Wanted: a closure for the outer end of a knee bearing in a prosthetic leg that is worn in the shower and when swimming. One per leg, 300 a year.

Distances are from the flat face of the bearing boss, on the knee's axis.

- The boss is 35 mm across. The bearing and the shaft's end stay below its face.
- Two M2.5 threads, 6.6 mm deep, lie 13.5 mm to each side of the axis. The screws are M2.5 x 10 with 4.5 mm heads, 2.5 mm high.
- A foam gasket, 34 mm outside and 13 mm inside, is 1 mm thick when free and seals at 0.7 mm. It has a 4.6 mm hole round each screw.
- The leg's rubber cover is located here: it has a round socket of 33.2 mm bore, whose rim comes to 5 mm from the face.
- The cover's inside lies at least 9 mm from the face, and nothing may rub it.
- Water pressure outside: 0.3 bar.

The gasket must be squeezed to 0.7 mm and no further, so two feet, 4.6 mm across and 0.7 mm high, stand on the metal round the screws. The screws clamp through them and the foam sets no limit.

The body is a plain solid disc, 34 mm across and 7 mm high over its feet. The cover's 33.2 mm socket therefore grips it by 0.8 mm, and a 1 mm bevel leads it on. The screw heads sink 2.7 mm. Their 5 mm pockets would run out to a feather edge at the bevel, so I open them to the side.

Water at 0.3 bar presses on the disc with only 27 N, so plastic is enough. Sintered PA12 needs no mould at 300 a year. It is porous, so it is sealed after dyeing.

CAD program (CadQuery, mm):

```python
"""Bearing cap."""

import cadquery as cq

SIDES = (1, -1)
CAP_SCREW_R = 13.5
CAP_GASKET_SET = 0.7
STANDOFF_D = 4.6
CAP_D, CAP_H, CAP_SCREW_SUNK = 34, 7, 2.7

screws = [(s * CAP_SCREW_R, 0) for s in SIDES]
slots = [(s * (CAP_SCREW_R + CAP_D) / 2, 0) for s in SIDES]

standoffs = cq.Workplane("XY").pushPoints(screws).circle(STANDOFF_D / 2).extrude(CAP_GASKET_SET)

part = (
    cq.Workplane("XY", origin=(0, 0, CAP_GASKET_SET))
    .circle(CAP_D / 2)
    .extrude(CAP_H - CAP_GASKET_SET)
    .faces(">Z")
    .chamfer(1)
    .union(standoffs)
    .faces(">Z")
    .workplane(origin=(0, 0, CAP_H))
    .pushPoints(screws)
    .cboreHole(2.9, 5, CAP_SCREW_SUNK)
    .faces(">Z")
    .workplane(origin=(0, 0, CAP_H))
    .pushPoints(slots)
    .rect(CAP_D - CAP_SCREW_R, 5)
    .cutBlind(-CAP_SCREW_SUNK)
)

result = part
```
